In a robot vacuum's dustbin, a pleated fine filter clogs quickly if coarse dust reaches it. A pre-filter has to lie upstream of it.

- It lies in a tray pocket of 36 × 130 mm with corners of 1.5 radius. The pocket's sides taper in by about 0.1 toward the floor.
- Below is a grid with openings of 15 × 8 and bars 2 wide between them.
- Above, 2.0 over the grid, is the card frame of the fine filter.
- Air flows upward; the fan gives at most 2 kPa.
- Dust must not slip round the edges.
- The owner lifts it out by hand, knocks or rinses it clean, and puts it back either way up.
- 60,000 a year for new machines.

Open-cell foam holds coarse dust in its depth, lets air through and can be rinsed. A woven mesh would catch dust only on its face, and would need a frame to close its edges.

The sheet is 3 thick in a gap of 2. The fine filter's frame squeezes it by a third all round, and that closes the edges without a separate seal.

It is cut to the pocket's full 36 × 130, so the slight taper presses its sides as well. Its corners have a radius of 2, a little rounder than the pocket's, so they don't fold up. With no frame and no marked side it goes in either way up, and one stroke of a die cuts it from sheet.

The model, in build123d:

```python
"""Foam filter."""

from build123d import *

DRAFT = 1
GASKET_T = 3
FILTER = (-119, -83, -65, 65)


def poly(*corners, r=0):
    with BuildSketch() as s:
        Polygon(*corners, align=None)
        if r:
            fillet(s.vertices(), r)
    return s.sketch


def rect(x0, x1, y0, y1, r=0):
    return poly((x0, y0), (x1, y0), (x1, y1), (x0, y1), r=r)


def prisms(outline, z0, z1, draft=DRAFT, plane=Plane.XY):
    """Extrusions of an outline that lies at z0; they narrow by the draft toward z1."""
    neutral, solids = Plane((0, 0, z0), z_dir=(0, 0, z1 - z0)), []
    for face in outline.faces():
        solid = Solid.extrude(Pos(Z=z0) * face, (0, 0, z1 - z0))
        if draft:
            solid = solid.draft([f for f in solid.faces() if abs(f.normal_at().Z) < 0.5], neutral, draft)
        solids.append(plane * solid)
    return solids


def pad(outline, z0, z1, draft=DRAFT, plane=Plane.XY, mode=Mode.ADD):
    add(prisms(outline, z0, z1, draft, plane), mode=mode)


with BuildPart() as p:
    pad(rect(*FILTER, r=2), 0, GASKET_T, 0)

result = p.part
```
